An ice chamber, 50 kg when wet, is slid sideways into its cabinet from the right and must land on something at the left wall. That wall is a 1.5 mm stainless partition with its wet face at x 467.5. The chamber's shelf has a flange, 1.5 mm thick, that ends up flat against this face, with its lower edge at z 86 and running from y 129.5 to 586.5. Three screws through the wall at z 95 then hold the flange, so keep that zone free.

Half the weight, 250 N, comes on this part. During sliding it first bears on the part's outer edge; afterwards it sits close to the wall. Coordinates are from the cabinet's left front bottom corner, y back and z up. Below z 60 the space belongs to other parts. Constantly wet. There are two chambers in a machine, so 3,000 a year.

The flange has to lie flat on the wall, so nothing may stand between them above z 86. That settles the shape: an angle whose wall leg points down and whose top leg sticks out at z 86. Both legs are 20 mm. It is 1.5 mm 304 stainless, which survives the wet and can be spot-welded to the partition without holes through it.

The worst moment is during sliding, with 250 N at the outer edge, 18.5 mm from the wall leg. Spread over the 450 mm length, the section modulus is 169 mm³ and the stress 27 MPa.

The length runs from y 135 to 585, just inside the flange's ends. The bend has a 3 mm outside radius, and the flange comes to rest over it, so the shelf can sit up to 0.4 mm low until its screws are in. I accept that for a plain part with one bend.

The part in FreeCAD (millimetres):

```python
"""Shelf ledge. On the partition, under the shelf's left flange

x is counted from the middle of the ice chambers, which is x 865 in the cabinet; y and z are the cabinet's, for the lower chamber.
"""

import FreeCAD as App
import Part
from FreeCAD import Vector

FRAME = 1.5
WALL = 467.5
MID = 865  # middle of the ice chambers
SHAFT_Y = 125
SHELF_Z = 108
SHELF_BACK = 590
SHELF_DEEP = 22
REST_Z, REST_LEG = SHELF_Z - SHELF_DEEP, 20  # the shelf stands on a ledge and a rail

wall = WALL - MID
start, end = SHAFT_Y + 10, SHELF_BACK - 5


def edges_at(shape, point):
    return [e for e in shape.Edges if e.CenterOfMass.distanceToPoint(point) < 0.001]


profile = Part.makePolygon([
    Vector(wall + REST_LEG, start, REST_Z),
    Vector(wall, start, REST_Z),
    Vector(wall, start, REST_Z - REST_LEG),
    Vector(wall + FRAME, start, REST_Z - REST_LEG),
    Vector(wall + FRAME, start, REST_Z - FRAME),
    Vector(wall + REST_LEG, start, REST_Z - FRAME),
    Vector(wall + REST_LEG, start, REST_Z),
])
result = Part.Face(profile).extrude(Vector(0, end - start, 0))

# outside of the bend
result = result.makeFillet(2 * FRAME, edges_at(result, Vector(wall, (start + end) / 2, REST_Z)))
# inside of the bend
result = result.makeFillet(FRAME, edges_at(result, Vector(wall + FRAME, (start + end) / 2, REST_Z - FRAME)))

Part.show(result)
```
